- Carries the drive from a steel axle into a glass-filled polypropylene wheel on a robotic mower: up to 5 N m, both ways.
- Datum: the axle's outer shoulder, on its axis. Inboard of it the axle is 11.94 mm across, with two flats 10 mm apart that are 9.5 mm long. Outboard it has an M8 thread.
- The wheel's web is 3.5 mm thick and starts 2 mm outboard of the datum. Its round boss is 36 mm across, and its socket will be moulded to suit this part.
- A 24 mm washer and an M8 lock nut tighten against the web from outside.
- The fixed axle housing ends 11 mm inboard of the datum.
- Wet grass and fertiliser.
- 120,000 a year, two per mower.

Plastic can't sit on the axle's flats directly: 5 N m on two flats, 6.5 mm wide and 9 mm long, presses with nearly 80 MPa at their edges. A steel hub takes that and passes the torque on through a hexagon, 27 mm across flats and 11 mm long. Its sides press on the wheel with only about 5 MPa.

The bore has matching flats, is 9 mm deep and seats on the axle's shoulder. A 14 mm neck passes through the web and is 3.4 mm long, 0.1 mm less than the web. The nut nips the plastic by that much and then bears on steel, so creep in the plastic can't slacken it.

Hexagon, neck and flatted bore all lie along one axis. At 120,000 a year they are pressed from stainless powder and sintered, without machining.

The model, in CadQuery:

```python
"""Wheel hub. Its floor seats on the axle's shoulder. The nut nips the wheel's web by 0.1, and then bears on the neck.

z points outboard from the hub's inboard face; the datum, the axle's shoulder, lies at z = 9.
"""

import math
import cadquery as cq

HEAVY_WALL = 3.5  # the wheel's web
HUB_AF, HUB_LENGTH, HUB_SOCKET, HUB_NECK = 27, 11, 9, 14
BEARING_BORE = 12
AXLE_FLATS = 10
AXLE_THREAD = 8


def flatted_bore(r, flat):
    """A bore with flats at this distance to either side along y."""
    x = math.sqrt(r**2 - flat**2)
    return (
        cq.Workplane("XY")
        .moveTo(-x, -flat)
        .lineTo(x, -flat)
        .threePointArc((r, 0), (x, flat))
        .lineTo(-x, flat)
        .threePointArc((-r, 0), (-x, -flat))
        .close()
    )


def lead_in(bore, z, way):
    """A pressed chamfer that ends in a land, so that the punch has no feather edge."""
    mouth = bore.offset2D(0.7, "intersection")[0].moved(cq.Location((0, 0, z)))
    land = bore.offset2D(0.2, "intersection")[0].moved(cq.Location((0, 0, z + way * 0.5)))
    return cq.Workplane(obj=cq.Solid.makeLoft([mouth, land], True))


wheel_hub_bore = flatted_bore(BEARING_BORE / 2, AXLE_FLATS / 2 + 0.04)

hub = (
    cq.Workplane("XY")
    .polygon(6, 2 * HUB_AF / math.sqrt(3))
    .extrude(HUB_LENGTH)
    .edges("|Z")
    .fillet(1.5)
    .faces(">Z")
    .workplane()
    .circle(HUB_NECK / 2)
    .extrude(HEAVY_WALL - 0.1)
    .faces(">Z")
    .workplane()
    .hole(AXLE_THREAD + 0.3)
)
hub = hub.cut(lead_in(wheel_hub_bore.val(), 0, 1))
hub = hub.cut(wheel_hub_bore.extrude(HUB_SOCKET))

result = hub
```
